Two lead batteries, 17 kg each, stand side by side in a sliding drawer. I need the piece that holds them down. Two a year.

Datum: the top of the drawer's end flanges, on the drawer's middle line.
- Each flange has one M6 thread on that line; the two are 315 mm apart.
- The battery lids lie 7 mm below the datum. A foam pad, 260 x 28 mm and 10 mm thick when free, goes between.
- The terminals are posts of 18 mm, 90 mm to either side of the line, and are live while the clamp is being worked on nearby. Each has a push-on rubber boot, which grips the head of the terminal's screw. Screws, leads and boots go on after the clamp.
- A chassis tube passes 16 mm above the datum when the drawer slides out.

Assume the robot can be dropped off a kerb or tipped: 2 g upward on both batteries, 667 N.

The only free strip is the line between the two threads, so the clamp is a plain bar along it. At 30 mm wide its edge stays 66 mm from the nearest post. That holds only once it is screwed down. Loose, it is 333 mm of steel and can short a battery across its posts, 180 mm apart; paint is no insulation. So all four posts must be covered before the bar is lifted in or out: by their boots, or by insulating tape wherever there is no screw yet for a boot to grip. The tape comes off a post only when the bar is screwed down and that post gets its lead.

Under 667 N spread along the pad's 260 mm, in the middle of the 315 mm span, the bar sees 667 x (315 / 4 - 260 / 8) = 31 N m. At 6 mm thick that is 171 MPa, fine for S235. At 4 mm it would be 386 MPa and the bar would stay bent. At 6 mm it bows about 2.8 mm and springs back, so the pad still holds the batteries afterwards.

With low button heads the whole stands 9.3 mm above the flanges and clears the tube. Laser cutting gives outline and holes in one step. The holes are 6.6 mm, the ends reach 9 mm past them, and the corners are rounded by 4 mm for the hands that fit it.

CAD program (FreeCAD, mm):

```python
"""Battery clamp. Its underside, z = 0, lies on the flanges, and y = 0 is the drawer's middle line.
x = 0 is not the bar's middle: the flanges' threads are at x = -195 and 120."""

import FreeCAD as App
import Part
from FreeCAD import Vector

LUG = 6
TUBE = 30
CLEAR = {3: 3.4, 4: 4.5, 5: 5.5, 6: 6.6, 8: 9, 10: 11}  # ISO 273 clearance holes
REAR_TUBE_X = -165
RAIL_X0 = REAR_TUBE_X - TUBE / 2
PAN_X0 = RAIL_X0
DRAWER_X1 = 105
CLAMP_X = (PAN_X0 - 15, DRAWER_X1 + 15)
CLAMP_W = 30

half = CLAMP_W / 2
bar = Part.makeBox(CLAMP_X[1] - CLAMP_X[0] + 18, CLAMP_W, LUG, Vector(CLAMP_X[0] - 9, -half, 0))
bar = bar.makeFillet(4, [e for e in bar.Edges if abs(e.CenterOfMass.z - LUG / 2) < 1e-6])
holes = [Part.makeCylinder(CLEAR[6] / 2, LUG + 2, Vector(x, 0, -1)) for x in CLAMP_X]
result = bar.cut(holes)
Part.show(result)
```
